Each front corner of a floor robot has a sweeping brush, driven by plastic gears. This is the lower housing of the right-hand drive.

Datum: the brush's axis; heights from the floor.

- The PA6 output shaft is 8 mm across at height 22.4, under its gear, and tapers to 7.8 mm at 13. A felt washer fills 13 to 14.
- It turns at 150 rpm. A stall puts 8 N on it sideways; pulling off the brush puts 20 N on it downward.
- Two steel gear pins, 2 x 14 mm, stand at (-10.7, 7.5) and (-11.8, -5.5) from height 20.2. Their gears, 20.7 mm across, start at 25.8 and 22.4.
- A cover with the motor closes the housing at 34.
- Chassis bosses, 32.2 high, take 2.9 mm screws at (-25, -14.3), (16, -14.3) and (-6, 23).
- The chassis floor's top is at 19, with a 12 mm hole for the shaft.
- Hair and dust below. 200,000 a year.

If the housing itself can be the bearing, there is no bush to press in. At stall the mean pressure is 8 N / (8 x 8.2 mm) = 0.12 MPa, and the running shaft slides at 0.06 m/s. Acetal carries both against PA6.

The bore is 8.2 mm long and tapers with the shaft, so the clearance stays at 0.08 mm per side and the mould still opens. Its boss is 11.4 mm across at the tip and passes through the chassis hole down to the felt.

A raised face under the output gear takes the 20 N pull: 0.5 MPa on about 42 mm².

The pins are pressed into 1.98 mm holes. Small pads, 0.8 mm thick, close these below and clear the chassis floor by 0.4 mm. Bosses around the pins carry each gear at its own level, with 0.2 mm of play.

Walls are 1.5 mm. A 1.8 mm flange with three ears rests on the chassis bosses.

The model, in FreeCAD:

```python
"""Right brush case."""

import math
import FreeCAD as App
import Part
from FreeCAD import Vector

THIN = 1.8
ROUND_DRAFT = 1.2
BIG = 2.9  # thread-forming screws
CLEAR = {BIG: 3.4}
PIN_PRESS = 1.98
PIN_SEAT = 0.8
BRUSH_SOCKET = 13
BRUSH_STAGE, BRUSH_GEAR_ANGLES = (0.5, 12, 40), (215, 155)  # three times: 37 to 1
BRUSH_FLOOR = 20.2
BRUSH_PLANES = (29.2, 25.8, 22.4)
BRUSH_LID = 34
BRUSH_SHAFT = 8
BRUSH_SCREWS = [(-25, 14.3), (16, 14.3), (-6, -23)]


def polar(r, angle, at=(0, 0)):
    return at[0] + r * math.cos(math.radians(angle)), at[1] + r * math.sin(math.radians(angle))


def bearing(a, b):
    return math.degrees(math.atan2(b[1] - a[1], b[0] - a[0]))


def belt(z, *circles):
    """The outline at height z that runs anticlockwise round circles (x, y, r)."""
    spans = list(zip(circles, circles[1:] + circles[:1]))
    normals = [bearing(a, b) - math.degrees(math.acos((a[2] - b[2]) / math.dist(a[:2], b[:2]))) for a, b in spans]
    edges = []
    for k, (a, b) in enumerate(spans):
        turn = (normals[k] - normals[k - 1]) % 360
        start, middle, end = [Vector(*polar(a[2], normals[k - 1] + turn * part, a), z) for part in (0, 0.5, 1)]
        edges.append(Part.Arc(start, middle, end).toShape())
        edges.append(Part.LineSegment(end, Vector(*polar(b[2], normals[k], b), z)).toShape())
    return Part.Wire(edges)


def post(point, d, root, top, draft=ROUND_DRAFT):
    """A round post, d across at the top."""
    height = abs(root - top)
    r = d / 2
    return Part.makeCone(r, r + height * math.tan(math.radians(draft)), height,
                         Vector(*point, top), Vector(0, 0, root - top))


def cylinders(points, d, z0, z1):
    return [Part.makeCylinder(d / 2, z1 - z0, Vector(x, y, z0)) for x, y in points]


FELT = (BRUSH_SHAFT + 0.2, 15, 1)


def spacing(module, pinion, wheel):
    return module * (pinion + wheel) / 2


BRUSH_GEARS = [polar(spacing(*BRUSH_STAGE), angle) for angle in BRUSH_GEAR_ANGLES]


def brush_case_outline(z, by=0):
    return belt(z, (0, 0, 13 + by), (*BRUSH_GEARS[1], 12.4 + by), (*BRUSH_GEARS[0], 12.4 + by))


def brush_ears(z):
    return belt(z, *[(x, y, 3.3) for x, y in reversed(BRUSH_SCREWS)])


def drafted_case(by, z0, z1, draft):
    """The case outline at z0, narrowing on the way to z1."""
    inset = abs(z1 - z0) * math.tan(math.radians(draft))
    return Part.makeLoft([brush_case_outline(z0, by), brush_case_outline(z1, by - inset)], True, True)


def make_left_brush_case():
    floor, flange = BRUSH_FLOOR + 1.6, BRUSH_LID - THIN
    up = Vector(0, 0, BRUSH_LID - flange)

    case = drafted_case(0, flange, BRUSH_FLOOR, 1)
    rim = Part.Face(brush_case_outline(flange, 1)).extrude(up)
    ears = Part.Face(brush_ears(flange)).extrude(up)
    case = case.fuse(rim.fuse(ears).removeSplitter()).removeSplitter()
    case = case.cut(drafted_case(-1.5, BRUSH_LID, floor, 1))

    pads = [post((0, 0), BRUSH_SHAFT + 3.4, floor, BRUSH_SOCKET + FELT[2])]
    pads += cylinders([(0, 0)], 11, floor, BRUSH_PLANES[2] - 0.2)
    pads += cylinders(BRUSH_GEARS, 4.2, BRUSH_FLOOR - PIN_SEAT, BRUSH_FLOOR)
    for centre, plane in zip(BRUSH_GEARS, BRUSH_PLANES[1:]):
        pads.append(post(centre, 4.2, floor, plane - 0.2))
    for pad in pads:
        case = case.fuse(pad)
    case = case.removeSplitter()

    holes = [post((0, 0), BRUSH_SHAFT + 0.16, BRUSH_SOCKET, BRUSH_PLANES[2], -0.55)]
    holes += cylinders(BRUSH_GEARS, PIN_PRESS, BRUSH_FLOOR, BRUSH_PLANES[1])
    holes += cylinders(BRUSH_SCREWS, CLEAR[BIG], flange, BRUSH_LID)
    for hole in holes:
        case = case.cut(hole)
    return case.removeSplitter()


result = make_left_brush_case().mirror(Vector(0, 0, 0), Vector(0, 1, 0))
Part.show(result)
```
